Plates and jars stand on this shelf, the lower of two in the open hutch of a kitchen dresser. It spans 580 mm between two upright sides, 20 thick, which can be cut up to 10 deep to receive it. From the front face of the hutch's back, the sides reach 188 forward at this height, and the shelf should end a little short of that. It carries 100 N, perhaps all in the middle, and may sag by no more than 1 mm. Its front edge is in full view at eye level and shouldn't look like a raw board. The sides' grain runs upright, and the kitchen's air goes from steamy to dry. One per dresser, 150 a year.

With 1 mm of sag allowed, I take mahogany 20 thick and 178 deep. With 100 N at mid-span and a stiffness of 9 GPa, it sags 100 × 580³ / (48 × 9,000 × 118,700) = 0.38 mm, even if the ends turn freely.

The grain runs lengthwise. The shelf then swells in depth, as the upright sides do, and its glued ends aren't strained.

It is 596 long and enters each side by 8. The front stops 10 behind the sides' edge. Its two long corners are rounded to 4, which also fits the round corners that a cutter leaves in a stopped housing. Two fine reeds, 1.2 wide, 1 deep and 7 apart, dress the front edge; at that depth they cost no stiffness worth counting. The board is planed, then moulded along its front.

The model, in OpenSCAD:

```openscad
// Lower shelf. Its front edge lies on y = 0 and the front face of the hutch's back on y = 178; z = 0 is the middle of its thickness.

$fn = 96;

DEPTH = 380;
FRAME = 20;
HUTCH_W = 620;
HUTCH_HOUSING = 8;
HUTCH_IN = HUTCH_W - 2 * FRAME;
SHELF_L = HUTCH_IN + 2 * HUTCH_HOUSING;
SHELVES = [[182, 1402], [252, 1666]];  // front edge, underside
SHELF_R = 4;
REED_PITCH = 7;
REED_W = 1.2;
REED_D = 1;
front = SHELVES[0][0];

module reeds() {
    for (z = [-REED_PITCH / 2, REED_PITCH / 2])
        translate([0, z])
            square([2 * REED_D, REED_W], center = true);
}

module profile() {
    hull() {
        for (z = [-1, 1])
            translate([SHELF_R, z * (FRAME / 2 - SHELF_R)])
                circle(r = SHELF_R);
        translate([SHELF_R, -FRAME / 2])
            square([DEPTH - FRAME - front - SHELF_R, FRAME]);
    }
}

module board() {
    rotate([90, 0, 90])
        linear_extrude(height = SHELF_L, center = true)
            difference() {
                profile();
                reeds();
            }
}

board();
```
